If the belt that carries a telescopic arm's inner stage parts, this piece must catch the stage before it leaves its guides. It sits on the stage's aluminium wall, 32 mm wide and 4 mm thick, beyond the end of a guide rail. Two urethane buffers, 12 mm across and 20 mm long with M4 studs of 10 mm, go on it, their tips no lower than the rail's end; in the tighter of the two arms the wall goes on for 50 mm from there. They land on two legs that lie 8 to 17 mm to either side of the wall's middle and 1 to 16 mm off it. The surrounding channel leaves 36 mm of width and 16 mm of height. Worst fall: 10 kg through 405 mm. 600 a year.

The fall brings 10 x 9.81 x 0.405 = 40 J. Urethane keeps its volume: the two buffers hold 4,500 mm³ and would fill the 36 x 16 mm channel at a length of 8 mm, so they can't give more than 12 mm. If they give 10 mm, that is a mean force of 4 kN, with a higher peak, so the block must be solid and well screwed down. It is 6061-T6 flat bar, sawn, drilled and tapped.

At 34 x 15 mm it leaves 1 mm all round in the channel. It is 26 mm long, so with the 20 mm buffers it takes 46 of the 50 mm of wall.

The buffers' threads lie 11 mm to either side of the middle and 7.5 mm up, over the legs. Three M4 screws hold the block, one between the studs and two beyond them, where the holes don't meet. Their heads are sunk 7 mm to stay clear of the channel. Whether buffers and threads survive a full fall needs a drop test.

CAD program (OpenSCAD, mm):

```openscad
// Drop dog. On the final stage, above its rail; y is measured off the stage's wall, z up from the block's middle, and its two buffers hang from it.

$fn = 96;

// M4
SCREW = 4;
PITCH = 0.7;
CLEAR = 4.5;
SINK = 8;  // counterbores for ISO 4762

BUFFER_STUD = 10;
BRIDGE_W = 34;
DOG_L = 26;
DOG_T = 15;
DOG_SINK = 7;
DOG_SCREWS = [[0, -6], [-8, 7], [8, 7]];  // x, z
DOG_BUFFERS = [-11, 11];
eps = 0.01;

// Clearance hole along y, with room for the head at the outer face.
module counterbore() {
    rotate([-90, 0, 0]) {
        translate([0, 0, -eps])
            cylinder(d = CLEAR, h = DOG_T + 2 * eps);
        translate([0, 0, DOG_T - DOG_SINK])
            cylinder(d = SINK, h = DOG_SINK + eps);
    }
}

// Thread up from the face, with the tap drill's run beyond.
module blind_tap(depth) {
    translate([0, 0, -eps]) {
        cylinder(d = SCREW, h = depth + eps);
        cylinder(d = SCREW - PITCH, h = depth + 3 * PITCH + eps);
    }
}

module dog() {
    difference() {
        translate([-BRIDGE_W / 2, 0, -DOG_L / 2])
            cube([BRIDGE_W, DOG_T, DOG_L]);

        for (p = DOG_SCREWS)
            translate([p[0], 0, p[1]])
                counterbore();

        for (x = DOG_BUFFERS)
            translate([x, DOG_T / 2, -DOG_L / 2])
                blind_tap(BUFFER_STUD + 1.5);
    }
}

dog();
```
